This shaft carries the turn of a swing handle through a cabinet door to the locking cam. Datum: its axis, with z = 0 on the door's face and z outward.

The handle's seat has a floor at z = 2, with a recess below it of 8.2 mm radius, down to z = 0. A sector of that recess runs further out, with room for a lug up to 10.7 mm from the axis, and its walls can stop a lug 4 mm wide after 90 degrees. Seen from outside, the lug points 45 degrees down to the right when the door is locked, and 45 degrees down to the left when it is free. Below that is a bearing, which we ream or cast to suit.

The lever hinges on a 2.5 mm pin at z = 5.2, 3 mm above the axis. A torsion spring 5.6 mm wide sits round the pin, and the lever's hollow is 11 mm wide.

The cam's outer face is at z = -26. It is 2 mm thick with a 7.1 mm square hole, held by an M4 x 8 screw and a washer 0.9 mm thick.

A hand puts 50 N on the lever, 65 mm from the axis. 3,000 a year, indoors, and it must not rust.

Fork, stop, shaft and square in one piece of this size point to die-cast zinc, chromed against wear and rust. Only the pin's hole is drilled and the end tapped.

The head is a disc, 16 mm across and 2 mm thick, that fills the recess. A lug 4 mm wide reaches 10 mm from the axis and ends the turn against the seat's walls. On the head stand two ears, 6.2 mm apart for the spring and 10.4 mm over all to fit the lever. Their 2.7 mm hole lets the pin turn.

The shaft tapers from 11 to 10 mm for draft and is cored from the head, which evens out its walls. It ends at the cam's face in a 6.8 mm square, 1.8 mm high. The square is 0.2 mm short of the cam's thickness, so the screw clamps the cam and not the shaft. M4 thread goes 9 mm deep.

Torque is 50 x 65 = 3,250 N mm, about 54 MPa in the bored square, which zinc carries easily.

CAD program (FreeCAD, mm):

```python
"""Handle spindle."""

import math

import FreeCAD as App
import Part
from FreeCAD import Vector

DEPTH = 900
T = 1.5
PLAY = 0.3
POST_SET = 25.5
DOOR_Y = DEPTH / 2 - 1
CAM_T = 2
CAM_HOLE = 7.1
CAM_AT = POST_SET + T - (DEPTH / 2 - DOOR_Y)  # from the door's face in to the cam, which locks behind the sheet wall of a cabinet post
SEAT_FLOOR = 2
LEVER_TOP = 10
LEVER_PIN_Y = 3
LEVER_PIN_Z = 5.2
FORK_HOLE = 2.7
SPINDLE_R, SPINDLE_HEAD, SPINDLE_LUG, SPINDLE_THREAD = (5, 5.5), 16, (4, 10), 9
SQUARE_W, SQUARE_H, FORK_GAP, FORK_OUT, EAR_R = CAM_HOLE - PLAY, CAM_T - 0.2, 6.2, 10.4, 2.8
drilled = True

head = Part.makeCylinder(SPINDLE_HEAD / 2, SEAT_FLOOR)
lug_w, lug_l = SPINDLE_LUG
lug = Part.makeBox(lug_l, lug_w, SEAT_FLOOR, Vector(0, -lug_w / 2, 0))
head = head.fuse(lug).rotated(Vector(0, 0, 0), Vector(0, 0, 1), -45)

# the fork's ears
foot = EAR_R + PLAY / 2
neck = foot - (LEVER_PIN_Z - SEAT_FLOOR) / math.tan(math.radians(87))
x = FORK_OUT / 2
ears = Part.Face(Part.makePolygon([
    Vector(-x, LEVER_PIN_Y - foot, SEAT_FLOOR),
    Vector(-x, LEVER_PIN_Y + foot, SEAT_FLOOR),
    Vector(-x, LEVER_PIN_Y + neck, LEVER_PIN_Z),
    Vector(-x, LEVER_PIN_Y - neck, LEVER_PIN_Z),
    Vector(-x, LEVER_PIN_Y - foot, SEAT_FLOOR),
])).extrude(Vector(FORK_OUT, 0, 0))
ears = ears.fuse(
    Part.makeCylinder(EAR_R, FORK_OUT, Vector(x, LEVER_PIN_Y, LEVER_PIN_Z), Vector(-1, 0, 0))
)
ear_x = (FORK_GAP + FORK_OUT) / 4
ear_foot = (FORK_OUT - FORK_GAP) / 4
ear_tip = ear_foot - LEVER_TOP * math.tan(math.radians(1))
drafted = []
for x in (-ear_x, ear_x):
    y = -SPINDLE_HEAD / 2
    profile = Part.makePolygon([
        Vector(x - ear_foot, y, SEAT_FLOOR),
        Vector(x + ear_foot, y, SEAT_FLOOR),
        Vector(x + ear_tip, y, SEAT_FLOOR + LEVER_TOP),
        Vector(x - ear_tip, y, SEAT_FLOOR + LEVER_TOP),
        Vector(x - ear_foot, y, SEAT_FLOOR),
    ])
    drafted.append(Part.Face(profile).extrude(Vector(0, SPINDLE_HEAD, 0)))
ears = ears.common(drafted[0].fuse(drafted[1]))

shaft = Part.makeCone(SPINDLE_R[0], SPINDLE_R[1], CAM_AT, Vector(0, 0, -CAM_AT))

end = -CAM_AT - SQUARE_H
square = Part.makeBox(SQUARE_W, SQUARE_W, SQUARE_H, Vector(-SQUARE_W / 2, -SQUARE_W / 2, end))

bore = Part.makeCylinder(2, SPINDLE_THREAD, Vector(0, 0, end)).fuse(
    # cored from the head
    Part.makeCone(1.8, 2.15, SEAT_FLOOR - end - SPINDLE_THREAD, Vector(0, 0, end + SPINDLE_THREAD))
)

spindle = head.multiFuse([ears, shaft, square]).cut(bore)
if drilled:
    spindle = spindle.cut(
        Part.makeCylinder(
            FORK_HOLE / 2,
            2 * FORK_OUT,
            Vector(-FORK_OUT, LEVER_PIN_Y, LEVER_PIN_Z),
            Vector(1, 0, 0),
        )
    )

result = spindle.removeSplitter()
Part.show(result)
```
